This cover closes the rear of a delivery robot's base and wraps both corners. Datum: floor, centre line and the rearmost face.

The side skirts, 3 mm thick and 520 mm apart outside, end 101 mm ahead of the rear face. Their lower edges, 25 mm above the floor, roll in by 6 mm, and this cover continues that line. The deck's edge is at 194 mm.

Inside lies a steel band, 49 to 85 mm above the floor; outside comes the rail of a safety edge. Four M4 screws clamp the cover between them at 76 mm: two 110 mm from the centre line, two on the corners, 40° round. The edge's 10 mm plug enters 66 mm to the left, at 60 mm. A second band, of aluminium, hangs from the deck 3 mm inside the cover, from 176 mm up.

Two 18 mm sonars sit 115 mm either side, at 148 mm. A hand must reach the main switch at 145 mm. Backing up laden, the robot hits with 1 J. Disinfectant daily. 120 a year.

I form it from 5 mm ABS over one plug and draw it off rearward. Over a plug 100 mm deep the sheet grows to some 1.7 times its area, which leaves a wall of about 3 mm. In that direction the rolled-in lower edge is no undercut. Routing then trims it and cuts the switch window, the other holes are drilled, and it is painted against disinfectant.

The corners have a radius of 100 mm and meet the skirts in line, with a 1 mm gap. The top edge is at 193 mm, 1 mm under the deck's.

The cover needs little strength of its own, since the screws press it between rail and steel band and the 1 J goes into those. What overhangs the edge strikes the cover itself, whose top then gives 3 mm and lies against the upper band. What is 25 to 40 mm high passes under the edge and strikes the rolled-in lip, which hangs 24 mm below the steel band. That lip is still to be tried with 1 J on the first cover; if it cracks, the safety edge must reach down to 25 mm too. The screw holes are 6 mm for M4 screws, so the plastic can grow with warmth and the rail can find its place. The sonar holes are 18.5 mm, with room for sealant, and the plug's is 12 mm. The switch window is 70 × 50 mm with 8 mm corners, enough for fingers round a knob.

The part in CadQuery (millimetres):

```python
"""Tail cover.

z = 0 is the floor and x = 0 the centre line, with +x to the robot's left.
y runs rearward from the axes of the two corners, so the rear face is y = 100.
"""

import math

import cadquery as cq

R = 260  # half the width
TAIL_R = 100
CORNER_X = R - TAIL_R
WALL = 3
SEAM = 1
SKIRT_Z0 = 25
BODY_Z0 = 194
ROLL_Z, ROLL_IN, ROLL_R = 35, 6, 12  # the skirts roll in at the bottom
SONAR_D = 18
SONAR_HOLE = SONAR_D + 0.5
SONAR_Z = 148
TAIL_SONAR_X = 115
SWITCH_Z, SWITCH_WINDOW = 145, (70, 50)
TAIL_SCREW_X, TAIL_SCREW_ANGLE, TAIL_SCREW_Z, TAIL_HOLE = 110, 40, 76, 6
TAIL_PLUG_X = 66
TAIL_PLUG_Z = 60
TAIL_PLUG_HOLE = 12
SIDES = (1, -1)


def both(points):
    return [(side * x, *rest) for x, *rest in points for side in SIDES]


def skirt_section(workplane, half, top):
    """Section of the skirt, with its rolled-in lower edge trimmed level."""
    turn = math.atan2(ROLL_IN, ROLL_Z - SKIRT_Z0)
    outer_r = ROLL_R + WALL
    roll_x = half - outer_r
    roll_z = ROLL_Z + outer_r * math.tan(turn / 2)

    def on_roll(radius, angle):
        return roll_x + radius * math.cos(angle), roll_z - radius * math.sin(angle)

    return (
        workplane.moveTo(half - ROLL_IN, SKIRT_Z0)
        .lineTo(*on_roll(outer_r, turn))
        .threePointArc(on_roll(outer_r, turn / 2), on_roll(outer_r, 0))
        .lineTo(half, top)
        .lineTo(half - WALL, top)
        .lineTo(*on_roll(ROLL_R, 0))
        .threePointArc(on_roll(ROLL_R, turn / 2), on_roll(ROLL_R, turn))
        .lineTo(half - ROLL_IN - WALL / math.cos(turn), SKIRT_Z0)
        .close()
    )


corner = skirt_section(cq.Workplane("XZ", origin=(CORNER_X, 0, 0)), TAIL_R, BODY_Z0 - SEAM).revolve(
    90, (0, 0, 0), (0, 1, 0)
)
cover = (
    skirt_section(cq.Workplane("YZ"), TAIL_R, BODY_Z0 - SEAM)
    .extrude(CORNER_X, both=True)
    .union(corner)
    .union(corner.mirror("YZ", (0, 0, 0)))
)

switch_window = (
    cq.Workplane("XZ")
    .center(0, SWITCH_Z)
    .rect(*SWITCH_WINDOW)
    .extrude(-TAIL_R - 1)
    .edges("|Y")
    .fillet(8)
)
cover = cover.cut(switch_window)

for points, diameter in (
    (both([(TAIL_SONAR_X, SONAR_Z)]), SONAR_HOLE),
    (both([(TAIL_SCREW_X, TAIL_SCREW_Z)]), TAIL_HOLE),
    ([(TAIL_PLUG_X, TAIL_PLUG_Z)], TAIL_PLUG_HOLE),
):
    cover = cover.cut(cq.Workplane("XZ").pushPoints(points).circle(diameter / 2).extrude(-TAIL_R - 1))

angle = math.radians(TAIL_SCREW_ANGLE)
for side in SIDES:
    outward = cq.Plane(
        origin=(side * CORNER_X, 0, TAIL_SCREW_Z),
        xDir=(0, 0, 1),
        normal=(side * math.sin(angle), math.cos(angle), 0),
    )
    cover = cover.cut(cq.Workplane(outward).circle(TAIL_HOLE / 2).extrude(TAIL_R + 1))

result = cover
```
